The buffer pump's controller must know once a turn where the cams stand. A slotted optical sensor is fixed beside the camshaft's end. Design the piece on the shaft that it reads.

From the shaft's axis, the sensor's arms reach in to 14.7 mm, and the floor of its gap lies at 22.5 mm. The gap is 3.1 mm wide, and its middle lies 0.5 mm beyond the shaft's end shoulder.

On that shoulder stands a spigot 8 mm in diameter and 0.8 mm long. It has a flat 3 mm from the axis, which faces the same way as the pump's eccentric. An M4 screw with a washer 12 mm wide goes into its centre.

The signal must come when the flat faces the sensor, repeatably to a few degrees. The shaft turns at up to 60 rpm, indoors, near salt buffers. 1,000 pumps a year.

The sensor needs something thin, opaque and rustproof, so this is a flat disc of 1 mm 304 sheet, laser-cut and tumbled to take off the burr.

At 1 mm it runs in the middle of the gap with about 1 mm free on each side. It is also 0.2 mm thicker than the spigot is long, so the washer clamps the disc and not the spigot. The diameter of 42 mm puts its edge 6.3 mm into the sensor and 1.5 mm short of the gap's floor.

A notch 2 mm wide and 6 mm deep lets the light through once a turn. It lies on the same side as the flat of the D-shaped hole, so the disc can't be fitted at the wrong angle. The hole is 0.08 mm larger all round. That allows under 4° of turn either way, and tightening the screw always takes it up in the same direction.

The model, in OpenSCAD:

```openscad
// Index disc.

$fn = 96;

DISC_SEAT = [8, 3, 0.8];  // a spigot whose flat clocks the index disc to the cams: diameter, from axis to flat, length
DISC_D = 42;
eps = 0.01;

// Its flat faces the same way as the eccentric and the disc's slot.
module disc_seat(play = 0) {
    r = DISC_SEAT[0] / 2 + play;
    flat = DISC_SEAT[1] + play;
    difference() {
        circle(r);
        translate([-r, flat]) square(2 * r);
    }
}

module disc() {
    translate([0, 0, -1])
        difference() {
            cylinder(d = DISC_D, h = 1, $fn = 192);
            translate([0, 0, -eps])
                linear_extrude(1 + 2 * eps) disc_seat(0.08);  // tightening the screw always turns it against the same corner of the flat
            translate([-1, DISC_D / 2 - 6, -eps])
                cube([2, DISC_D / 2 + 6, 1 + 2 * eps]);
        }
}

disc();
```
